- Turns a robot's hand about its own axis.
- Driven by a pinion: module 1, 30 teeth, 20° pressure angle, 10 mm wide, hardened. The axes are 42 mm apart.
- Sits on a hollow steel hub, 35 mm in diameter, with a key 4 x 4 x 10 mm that stands 1.7 mm proud.
- A nut clamps it endwise between a sleeve and a spacer, in one stack with the hub's bearings.
- Torque at the hand: 12 N m steady, 15 N m peak, both ways. Up to 40°/s.
- The hand should have little free play.
- Room in the gear case: 58.5 mm across, 12.5 mm long. Greased and sealed, -20 to 45 °C.
- 40 a year.

At module 1 a distance of 42 mm means 84 teeth in all, so this gear has 54 and multiplies the pinion's torque by 1.8. It is 56 mm across and fits its case.

At 15 N m the tooth force is 15 / 0.027 = 556 N. Over 10 mm of width that bends the teeth with some 130 MPa, which plain steel would stand. The flanks are another matter: they press on each other with about 800 MPa, and soft steel could pit. I therefore take 16MnCr5, hob the teeth and case-harden them; the core stays tough.

Hardening moves the bore, so it is ground last, to 35.05 mm. That also keeps the teeth concentric, and allows a backlash allowance of only 0.08 mm. The keyway is broached before hardening. Above it 6.4 mm of metal remain below the teeth. Both end faces are flat and plain, as the nut's clamping force passes through them.

The part in CadQuery (millimetres):

```python
"""Roll gear."""

import math
import cadquery as cq

PLAY = 0.05
LEAD_IN = 0.5
PRESSURE_ANGLE = 20
ROLL_TEETH = 54
ROLL_MODULE = 1
GEAR_W = 10
SPUR_BACKLASH = 0.08
ROLL_FRONT = (35, 55, 10)


def polar(r, angle):
    return r * math.cos(math.radians(angle)), r * math.sin(math.radians(angle))


def keyway(gear, d, key):
    """In a hub, toward +x, to DIN 6885."""
    reach = keyway_to(d, key)
    return gear.moveTo(reach / 2, 0).rect(reach, key).cutBlind(-GEAR_W)


def keyway_to(d, key):
    return d / 2 + {2: 1, 3: 1.4, 4: 1.8, 6: 2.8}[key]


def gear_outline(module, teeth, backlash, pressure=PRESSURE_ANGLE):
    """Involute teeth, the first on +x."""
    r, pressure = module * teeth / 2, math.radians(pressure)
    base, root, tip = r * math.cos(pressure), r - 1.25 * module, r + module
    middle = (root + tip) / 2

    def involute(a):
        return math.tan(a) - a

    def half(x):
        return math.degrees((math.pi * module - backlash) / (4 * r) + involute(pressure) - involute(math.acos(min(base / x, 1))))

    outline = cq.Workplane("XY").moveTo(*polar(root, -half(root)))
    for k in range(teeth):
        at = 360 * k / teeth
        if k:
            outline = outline.lineTo(*polar(root, at - half(root)))
        outline = (
            outline
            .threePointArc(polar(middle, at - half(middle)), polar(tip, at - half(tip)))
            .lineTo(*polar(tip, at + half(tip)))
            .threePointArc(polar(middle, at + half(middle)), polar(root, at + half(root)))
        )
    return outline.close()


ROLL_KEY = (4, 4, 10)


def spur_gear(teeth, bore, key):
    gear = (
        gear_outline(ROLL_MODULE, teeth, SPUR_BACKLASH)
        .extrude(GEAR_W)
        .faces(">Z")
        .workplane(origin=(0, 0, GEAR_W))
        .cskHole(bore + PLAY, bore + PLAY + 2 * LEAD_IN, 90)
    )
    return keyway(gear, bore, key)


result = spur_gear(ROLL_TEETH, ROLL_FRONT[0], ROLL_KEY[0])
```
